An arch over the stern of a small workboat carries antennas and a lamp. This part holds its port end above the deck. Datum: a point on the flat deck; x outboard, y aft, z up, in mm.

- Deck: M6 threads at (-48, -60), (-48, 30) and (0, -100). A deck fitting up to 26 across and 11 high stands at (0, 0).
- Arch: a flat underside whose seats lie at z = 260.5, with M6 threads facing down at (-66, 66) and (-66, 130). A 30 mm hole at (-44, 98) brings down rain, and on the mirrored side cables too.
- In the mirrored part, cables pass from that hole to the deck fitting; in both, rain must run out on deck.
- A 6 × 50 mm pin points outboard from (-34, 48, 243). Two 4.2 mm tapping screws enter the front face at z = 230 and 248.
- A mooring post's plate begins at x = 45.
- Load: 150 N fore or aft, 420 above the deck.
- Salt spray and sun. 12 a year, and as many mirrored.

The arch's seat lies 52 mm inboard and 92 mm aft of the foot, so the leg has to lean two ways, stay hollow for cables and hold bosses inside. At 12 a year that suits printed PA12; a mould would need several cores.

- **Shank:** walls 4 mm thick measured level, which leaves 3.6 mm square to the leaning front face, tapering from 66 × 170 mm at the foot to 62 × 112 mm at the top.
- **Foot:** an 8 mm flange, 98 × 202 mm, reaching x = 38, clear of the post's plate. The pull makes 150 × 0.42 = 63 N m, which puts less than 450 N on any bolt.
- **Top:** an 8 mm roof. Two 14 mm tunnels run straight down from it and break out through the leaning walls, so the arch's screws are driven from below.
- **Cables and rain:** 30 mm holes in roof and foot. A groove 8 wide and 3 deep under the foot leads water aft on to the deck.
- **Pin and trim screws:** each has its own boss.

CAD program (FreeCAD, mm):

```python
"""Port leg, in the boat's coordinates: the brief's datum lies at (574, 2590, 560), with the axes the same way."""

import FreeCAD as App
import Part
from FreeCAD import Vector

BOND = 0.1  # glue line round the pin
DECK_Z = 560
LEG_TOP = 822
CLEAR, PILOT = {4: 4.5, 5: 5.5, 6: 6.6, 8: 9, 10: 11}, {4.2: 3.3, 4.8: 3.7}
RIVET_HEAD = 1.5
LEG_FOOT, LEG_HEAD = (574, 2590, 66, 170), (522, 2682, 62, 112)  # middle, width and length of the leg's ends
LEG_FLANGE, LEG_BOLTS = 8, [(526, 2530), (526, 2620), (574, 2490)]
LEG_PEG, LEG_PEG_AT, LEG_SCREW_ZS, LEG_BOSS = (6, 50), (540, 2638, 803), (790, 808), (5, 12)
LEG_WALL, LEG_HOLE, LEG_TOP_BOLTS, LEG_TOP_HOLE = 4, 30, [(508, 2656), (508, 2720)], (530, 2688)


def mix(a, b, share):
    return a + (b - a) * share


UP = Vector(0, 0, 1)
PORT = Vector(1, 0, 0)


def on_deck(x, y):
    return Vector(x, y, DECK_Z)


LEG_FRONT = [Vector(x, y - length / 2, z) for (x, y, _, length), z in ((LEG_FOOT, DECK_Z + LEG_FLANGE), (LEG_HEAD, LEG_TOP - RIVET_HEAD))]
LEG_OUT = PORT.cross(LEG_FRONT[1] - LEG_FRONT[0]).normalize()  # square to the leg's front
LEG_TRIM = [mix(*LEG_FRONT, (z - LEG_FRONT[0].z) / (LEG_FRONT[1] - LEG_FRONT[0]).z) for z in LEG_SCREW_ZS]


def drills(d, places, axis, depth):
    """Cylinders that reach depth to either side of their places."""
    return [Part.makeCylinder(d / 2, 2 * depth, place - axis * depth, axis) for place in places]


def rounded_rectangle(middle, width, length, radius):
    dx, dy = width / 2 - radius, length / 2 - radius
    arcs = [
        Part.makeCircle(radius, middle + Vector(sx * dx, sy * dy, 0), UP, 90 * i, 90 * (i + 1))
        for i, (sx, sy) in enumerate(((1, 1), (-1, 1), (-1, -1), (1, -1)))
    ]
    edges = []
    for i, arc in enumerate(arcs):
        following = arcs[(i + 1) % 4]
        edges += [arc, Part.makeLine(arc.valueAt(arc.LastParameter), following.valueAt(following.FirstParameter))]
    return Part.Wire(edges)


foot, top = DECK_Z + LEG_FLANGE, LEG_TOP - RIVET_HEAD


def shank(wall):
    sections = [
        rounded_rectangle(Vector(x, y, z), width - 2 * wall, length - 2 * wall, 10 - wall)
        for (x, y, width, length), z in ((LEG_FOOT, foot), (LEG_HEAD, top))
    ]
    body = Part.makeLoft(sections, True, False)
    if wall:  # a roof, and two tunnels for the arch's screws
        x, y, width, length = LEG_HEAD
        body = body.cut(Part.makeBox(2 * width, 2 * length, 2 * LEG_FLANGE, Vector(x - width, y - length, top - LEG_FLANGE)))
        body = body.cut([Part.makeCylinder(11, top, Vector(x, y, 0)) for x, y in LEG_TOP_BOLTS])
    return body


flange = rounded_rectangle(on_deck(LEG_FOOT[0] - 11, LEG_FOOT[1] - 11), LEG_FOOT[2] + 32, LEG_FOOT[3] + 32, 14)
leg = Part.Face(flange).extrude(UP * LEG_FLANGE)
leg = leg.fuse(shank(0))
leg = leg.cut(shank(LEG_WALL))

cuts = [Part.makeCylinder(CLEAR[6] / 2, LEG_FLANGE, on_deck(*p)) for p in LEG_BOLTS]
for x, y in LEG_TOP_BOLTS:
    cuts.append(Part.makeCylinder(7, top - foot - 2 * LEG_FLANGE, Vector(x, y, top - LEG_FLANGE), -UP))
    cuts.append(Part.makeCylinder(CLEAR[6] / 2, LEG_FLANGE, Vector(x, y, top - LEG_FLANGE)))
cuts += drills(LEG_HOLE, [Vector(*LEG_TOP_HOLE, top), on_deck(*LEG_FOOT[:2])], UP, LEG_FLANGE)
cuts.append(Part.makeBox(8, LEG_FOOT[3], 3, on_deck(LEG_FOOT[0] - 4, LEG_FOOT[1])))  # drains the leg
for tool in cuts:
    leg = leg.cut(tool)

leg = leg.fuse(Part.makeCylinder(LEG_PEG[0], 20, Vector(*LEG_PEG_AT), PORT))
leg = leg.cut(Part.makeCylinder(LEG_PEG[0] / 2 + BOND, LEG_PEG[1], Vector(*LEG_PEG_AT), PORT))

for place in LEG_TRIM:
    leg = leg.fuse(Part.makeCylinder(*LEG_BOSS, place - LEG_OUT * (LEG_WALL / 2), -LEG_OUT))
for tool in drills(PILOT[4.2], LEG_TRIM, LEG_OUT, LEG_BOSS[1] + LEG_WALL):
    leg = leg.cut(tool)

result = leg.removeSplitter()
Part.show(result)
```
